Outer half of a toy robot's left upper arm. The inner half carries the shoulder spindle; this one must carry the elbow.

Datum: shoulder axis and the arm's parting plane, outward positive, mm.
- Tapping screws, 2.6 thick, come through the inner half at 30 below the axis, at the elbow axis and at 11.5 above.
- A shoulder cap covers the top. Its inside is a ball of 24 radius, centred 3 inward, down to the shoulder axis; below that, a skirt with nearly upright sides reaches 19 down at the parting plane. Its tab, 1.6 thick with a 2.9 hole, lies on the parting plane at 11.5 above.
- Elbow axis 53 below. The forearm's tongue is 13 wide, centred 5 outward, rounded to 9.4 radius, with a 7.4 bore. It folds 60° forward. The forearm's cuff, 16.3 in radius, starts 10.1 from the elbow axis and swings round this part's lower end.
- A 7 × 2 O-ring sits at the tongue's inner side, against a seat 3.1 inward.
- Load: 15 N sideways at the fist, 89 below the elbow.
- 120,000 a year.

The elbow decides this part. A separate pin would be one more piece to fit and retain, so I mould a 7 mm journal into the shell. It starts at the O-ring's seat and runs out through the tongue. A screw from the inner half enters its end, so the journal is held at both ends.

The shell is ABS, 1.7 mm thick, with a 0.8 mm lip at the seam. Its inner face at the elbow clears the tongue by 0.2 mm and limits how far the forearm tilts under the 1.3 Nm side load. The lower end is round about the elbow and cut back in front for the 60° fold; a bead borders the opening.

Bosses with 2.08 mm pilots take the other two screws. The top one ends 1.1 mm outside the parting plane, which leaves room for the cap's tab.

The model, in build123d:

```python
"""Left upper arm outer."""

from bisect import bisect
from functools import cache
from itertools import accumulate
from math import atan2, copysign, cos, dist, hypot, pi, radians, sin, tan
from build123d import *

X = Vector(1, 0, 0)
Z = Vector(0, 0, 1)
WALL, LIP, LAP = 1.7, 0.8, 0.8  # shell wall, and the lip of its seam
SKIN_DRAFT, DRAFT, PIN_DRAFT = 1.5, 0.8, 0.6
BOSS_D, PILOT_D, CLEAR_D, WELL_D, SEAT = 5.2, 2.08, 2.9, 5.4, 1.6  # for 2.6 mm tapping screws
ELBOW_RANGE = 60
CRANK_X = 38.8
SPINDLE_D = 8
SPRING_L = 7.5
SPINDLE_ROOT, SPINDLE_CORE, SPINDLE_HUB, SPINDLE_RIB = 10.2, (3.8, 7.6), 12, 1.2  # the inner half's cored spindle, which thickens to its root and runs on as a ribbed hub inside the arm
ARM_X, ARM_FACE, UPPER_L, FORE_X = 83, -22.5, 53, 5
UPPER_ARM = [(-66, -14.5, 14.5, -9.7, 18.8, 2.2), (-52, -15, 15, -9.7, 19.2, 2.2), (-38, -18, 18, -12, 20.2, 2.2), (-28, -20.5, 20.5, -17, 20.7, (2.3, 2.1)),
             (-17, -22.5, 22.5, -29, 20.7, (2.7, 1.95)), (-4, -23, 23, -36, 20, (3, 1.9)), (8, -21.3, 21.3, -36, 18.2, (3, 1.9)), (19, -12.5, 12.5, -34, 9.6, (3, 1.9))]
ARM_TOP, ARM_SCREWS, CAP_SCREW_Z, CAP_SEAT = 17.5, [(0, -30, 17)], 11.5, 1.1
KNUCKLE_R, TONGUE_W, JOURNAL_D, RING_CORD = 9.7, 13, 7, 2  # the elbow, with its friction ring
ELBOW_SEAT = FORE_X - TONGUE_W / 2 - RING_CORD * 0.8  # squeezes the ring by a fifth, less the tongue's side play


def rod(a, b, d, d2=None):
    """A round bar from a to b, d across at a and d2 at b."""
    a, b = Vector(a), Vector(b)
    plane, length = Plane(a, z_dir=b - a), (b - a).length
    return Solid.make_cone(d / 2, d2 / 2, length, plane) if d2 and d2 != d else Solid.make_cylinder(d / 2, length, plane)


def boss(tip, way, d, length, draft=PIN_DRAFT):
    """A boss or a core pin: d across at its tip, and growing by its draft along way."""
    return rod(tip, Vector(tip) + way * length, d, d + 2 * length * tan(radians(draft)))


def slab(way, a, b, size=900):
    """All that lies between a and b along way."""
    plane = Plane(way * a, z_dir=way)
    return Solid.make_box(size, size, b - a, Plane(plane.from_local_coords((-size / 2, -size / 2, 0)), plane.x_dir, way))


def turned(profile, way=Z, at=(0, 0, 0)):
    """A profile of (radius, height[, corner radius]) turned about way; its seam lies aslant, off every parting."""
    plane = Plane(at, z_dir=way)
    out = plane.x_dir * cos(radians(215)) + plane.y_dir * sin(radians(215))
    return Solid.revolve(Face(Plane(at, out, out.cross(way)) * outline(profile)), 360, Axis(at, way))


def outline(points, inset=0.0, smooth=False):
    """A closed outline through (u, v) or (u, v, corner radius), drawn in by inset; smooth: one curve through them."""
    ps, n = [Vector(*p[:2]) for p in points], len(points)
    hand = copysign(1, sum(a.cross(b).Z for a, b in zip(ps, ps[1:] + ps[:1])))
    ways = [(ps[(k + 1) % n] - ps[k]).normalized() for k in range(n)]
    if smooth:
        return Wire([Edge.make_spline([p + Z.cross(ways[k - 1] + ways[k]).normalized() * hand * inset for k, p in enumerate(ps)], periodic=True)])
    corners = []
    for k, p in enumerate(ps):
        a, b = ways[k - 1], ways[k]
        p, bend = p + Z.cross(a + b) * (hand * inset / (1 + a.dot(b))), atan2(a.cross(b).Z, a.dot(b))
        if len(points[k]) < 3:
            corners.append((p,))
            continue
        r = max(points[k][2] - inset * copysign(1, bend * hand), 0.2)
        leg = r * tan(abs(bend) / 2)
        corners.append((p - a * leg, p + (b - a).normalized() * r * (1 / cos(bend / 2) - 1), p + b * leg))
    edges = []
    for c, following in zip(corners, corners[1:] + corners[:1]):
        edges += [Edge.make_three_point_arc(*c)] if len(c) > 1 else []
        edges += [Edge.make_line(c[-1], following[0])] if (c[-1] - following[0]).length > 1e-6 else []
    return Wire(edges)


def prism(plane, points, a, b, draft=0.0, inset=0.0, smooth=False):
    """The outline at a along the plane's normal, drawn on to b and narrowing by its draft."""
    first = plane.offset(a) * outline(points, inset, smooth)
    if not draft:
        return Solid.extrude(Face(first), plane.z_dir * (b - a))
    return Solid.make_loft([first, plane.offset(b) * outline(points, inset + abs(b - a) * tan(radians(draft)), smooth)], ruled=True)


def along_x(points, x0, x1, draft=0.0, inset=0.0, smooth=False):
    return prism(Plane.YZ, points, x0, x1, draft, inset, smooth)


def rect(u0, u1, v0, v1, r=None):
    return [(u, v, r) if r else (u, v) for u, v in ((u0, v0), (u1, v0), (u1, v1), (u0, v1))]


def common(shape, *others):
    """What the shapes share."""
    for other in others:
        solids = shape.intersect(other).solids()
        shape = solids[0] if len(solids) == 1 else Compound(list(solids))
    return shape


def arch(x, y0, y1, high, n, way):
    """Half a section at x: y0 to y1 wide on the parting, rising to high; n is 2 for an ellipse and more for a fuller one. It leans in by the draft."""
    y, half = (y0 + y1) / 2, (y1 - y0) / 2
    lean = min(tan(radians(SKIN_DRAFT)) * abs(high), half / 2)
    turns = [k * pi / 120 for k in range(121)]
    rise = [abs(sin(t)) ** (2 / n) if 0 < k < 120 else 0 for k, t in enumerate(turns)]
    fine = [(y + (half - lean * r) * copysign(abs(cos(t)) ** (2 / n), cos(t)), high * r) for t, r in zip(turns, rise)]
    run = [0, *accumulate(dist(a, b) for a, b in zip(fine, fine[1:]))]
    spots = [(bisect(run, s := run[-1] * k / 12) - 1, s) for k in range(1, 12)]
    inner = [[a + (b - a) * (s - run[i]) / (run[i + 1] - run[i]) for a, b in zip(fine[i], fine[i + 1])] for i, s in spots]
    step = run[-1] / 12
    return [Vector(x, *p) for p in (fine[0], *inner, fine[-1])], [Vector(0, -lean, w * high).normalized() * step for w in (1, -1)]


def row_curve(row, side, past):
    """One side of a row with a skirt past the parting (side 1 or -1), or both sides as one curve (side 0)."""
    x, y0, y1, z0, z1, n0, n1 = row
    if not side:
        above, below = arch(x, y0, y1, z1, n1, 1)[0], arch(x, y0, y1, z0, n0, -1)[0][::-1]
        return Wire([Edge.make_spline(below[5:-1] + above[:-1] + below[:5], periodic=True, parameters=list(range(25)))])
    points, (leave, arrive) = arch(x, y0, y1, z1 if side > 0 else z0, n1 if side > 0 else n0, side)
    points = [points[0] - leave * past, *points, points[-1] + arrive * past]
    curve = Edge.make_spline(points, [leave, arrive], parameters=[-past, *range(13), 12 + past], scale=False)
    return Wire([curve, Edge.make_line(points[-1], points[0])])


def even(rows, count):
    """Rows at even steps, on curves that pass through the given ones and never overshoot them."""
    steps = [hypot(b[0] - a[0], max(abs(v - u) for u, v in zip(a[1:5], b[1:5]))) for a, b in zip(rows, rows[1:])]
    rates = [[(v - u) / h for u, v in zip(a, b)] for a, b, h in zip(rows, rows[1:], steps)]
    slopes = [rates[0], *([2 * p * q / (p + q) if p * q > 0 else 0 for p, q in zip(a, b)] for a, b in zip(rates, rates[1:])), rates[-1]]
    out = []
    for i in range(count):
        s, k = i * sum(steps) / (count - 1), 0
        while k < len(steps) - 1 and s > steps[k]:
            s, k = s - steps[k], k + 1
        t, h = s / steps[k], steps[k]
        out.append([(1 + 2 * t) * (1 - t) ** 2 * a + t * (1 - t) ** 2 * h * p + t * t * (3 - 2 * t) * b + t * t * (t - 1) * h * q
                    for a, b, p, q in zip(rows[k], rows[k + 1], slopes[k], slopes[k + 1])])
    return out


def body(rows, at, wall=0.0, side=0, count=13):
    """A smooth solid along at's X through rows (x, y0, y1, z0, z1, n below, n above), its skin set in by wall. Half bodies reach a little past the parting, z = 0."""
    rows = even(rows, count)
    sections = []
    for k, row in enumerate(rows):
        a, b = rows[max(k - 1, 0)], rows[min(k + 1, count - 1)]
        sizes = [row[i] + wall * min(hypot(1, (b[i] - a[i]) / (b[0] - a[0])), 2.5) * (1 if i % 2 else -1) for i in range(1, 5)]
        sections.append(at * row_curve((row[0], *sizes, *row[5:]), side, 1.3 + wall / 8))
    return Solid.make_loft(sections)


def limb(rows, wall=0.0, side=0, count=13):
    """An upright body that parts at x = 0, through rows (z, front y, back y, inner x, outer x, n)."""
    return body([(z, -back, -front, inner, outer, *(n if isinstance(n, tuple) else (n, n))) for z, front, back, inner, outer, n in rows], Plane((0, 0, 0), Z, X), wall, side, count)


def between(way, axis, low, high):
    """All between low and high along axis, narrowing along way by the draft: it closes a half shell's ends."""
    drop = tan(radians(DRAFT))
    return prism(Plane((0, 0, 0), way, way.cross(axis)), [(-25, low - 25 * drop), (80, low + 80 * drop), (80, high - 80 * drop), (-25, high + 25 * drop)], -450, 450)


def seam(skin, way, lipped):
    """What is cut from a half shell at its parting: all beyond it but a lip, or all beyond it and the lip's rebate."""
    if lipped:
        return slab(way, -60, 0).cut(*(Solid.extrude(face, way * -LAP) for face in skin(WALL - LIP).intersect(Plane((0, 0, 0), z_dir=way)).faces()))
    return slab(way, -60, 0).fuse(common(skin(WALL - LIP - 0.08), slab(way, -0.5, LAP)))


def core_pin(mouth, way, d, depth, lead=0.4):
    """A drafted hole, d across at its chamfered mouth."""
    return turned([(0, -0.2), (d / 2 + lead + 0.2, -0.2), (d / 2, lead), (d / 2 - depth * tan(radians(PIN_DRAFT)), depth), (0, depth)], way, mouth)


def screw_boss(tip, way, length=60):
    """The boss that a screw taps into, from its tip along way."""
    return boss(tip, way, BOSS_D, length)


def pilot(tip, way, depth=8):
    return core_pin(tip, way, PILOT_D, depth, 0.3)


def well(tip, way, length=60, d=WELL_D):
    """The tube that carries a recessed screw to its boss."""
    return boss(tip, way, d + 2.4, length)


def well_bore(tip, way, length=60, d=WELL_D, hole=CLEAR_D, seat=SEAT):
    return turned([(0, -0.2), (hole / 2, -0.2), (hole / 2, seat), (d / 2, seat), (d / 2 + length * tan(radians(PIN_DRAFT)), seat + length), (0, seat + length)], way, tip)


def cut(*tools):
    """Takes these shapes from the piece that is being built."""
    add(list(tools), mode=Mode.SUBTRACT)


def elbow_outline():
    """The upper arm's end from the side: flat behind, round about the elbow, and cut back in front for the forearm to fold."""
    a, r = radians(ELBOW_RANGE), KNUCKLE_R
    corner = (-r * tan(a / 2), -UPPER_L - r)
    return [(40, corner[1]), (*corner, r), (-40, corner[1] + (40 + corner[0]) * tan(a)), (-40, 40), (40, 40)]


@cache
def upper_arm_skin(wall, side):
    shape = common(limb(UPPER_ARM, wall, side), along_x(elbow_outline(), -8 * side, 40 * side, DRAFT, wall - 0.15))
    return common(shape, slab(X, ARM_FACE + wall, 50)) if side < 0 else shape


def elbow_slot(side):
    return along_x(rect(-25, 10.3, -UPPER_L - 15, -UPPER_L + 9.9), FORE_X + side * (TONGUE_W / 2 + 0.2), -2 * side, -DRAFT)


def spindle_hub():
    """Inside the arm; its ribs lead a sideways pull on the fist from the shell into the spindle."""
    top, foot, half = ARM_FACE + SPINDLE_HUB, ARM_FACE + WALL / 2, SPINDLE_RIB / 2
    return [boss((top + 0.5, 0, 0), -X, SPINDLE_ROOT, top + 0.5 - foot),
            *(along_x(rib, foot, top, PIN_DRAFT) for rib in (rect(-half, half, ARM_SCREWS[0][1], CAP_SCREW_Z), rect(-30, 30, -half, half)))]


@cache
def upper_arm_half(side):
    way, joint, ring = X * side, -LAP, ELBOW_SEAT
    elbow = lambda x: (x, 0, -UPPER_L)
    if side > 0:
        inside = [screw_boss((joint, y, z), way) for y, z, _ in ARM_SCREWS] + [screw_boss((CAP_SEAT, 0, CAP_SCREW_Z), way), boss(elbow(FORE_X + TONGUE_W / 2 + 0.2), way, 9.4, 12)]
    else:
        inside = [well((joint, y, z), way) for y, z, _ in ARM_SCREWS] + [well((-CAP_SEAT, 0, CAP_SCREW_Z), way), well(elbow(ring), way, 20, 8.4), *spindle_hub()]
    edge = lambda inset: along_x(elbow_outline(), -8 * side, 40 * side, DRAFT, inset)
    rim = common(edge(0.1).cut(edge(3)), along_x(rect(-30, -1, -UPPER_L - 20, -UPPER_L + 14), -8 * side, 30 * side, DRAFT))
    with BuildPart() as part:
        add(common(upper_arm_skin(0, side), between(way, Z, -100, ARM_TOP)))
        add(common(limb(UPPER_ARM, -1.1, side), rim))  # the bead round the elbow's opening
        cut(upper_arm_skin(WALL, side).cut(*inside))
        cut(seam(lambda wall: upper_arm_skin(wall, side), way, side > 0))
        cut(elbow_slot(side))
        if side > 0:
            add(boss(elbow(ring), way, JOURNAL_D, TONGUE_W + 3))
            cut(*(pilot((joint, y, z), way, depth) for y, z, depth in ARM_SCREWS), pilot((CAP_SEAT, 0, CAP_SCREW_Z), way, 12), pilot(elbow(ring), way, 19))
        else:
            tip = CRANK_X - SPRING_L - ARM_X
            add(turned([(0, tip), (SPINDLE_D / 2 - 0.3, tip), (SPINDLE_D / 2 - 0.2, tip + SPRING_L), (SPINDLE_ROOT / 2, ARM_FACE), (SPINDLE_ROOT / 2, ARM_FACE + 1), (0, ARM_FACE + 1)], X))
            cut(*(well_bore((joint, y, z), way) for y, z, _ in ARM_SCREWS), well_bore((-CAP_SEAT, 0, CAP_SCREW_Z), way), well_bore(elbow(ring), way, 20),
                pilot((tip, 0, 0), X), rod((tip + 9.5, 0, 0), (ARM_FACE + SPINDLE_HUB + 1, 0, 0), *SPINDLE_CORE))
    return part.part


result = upper_arm_half(1)
```
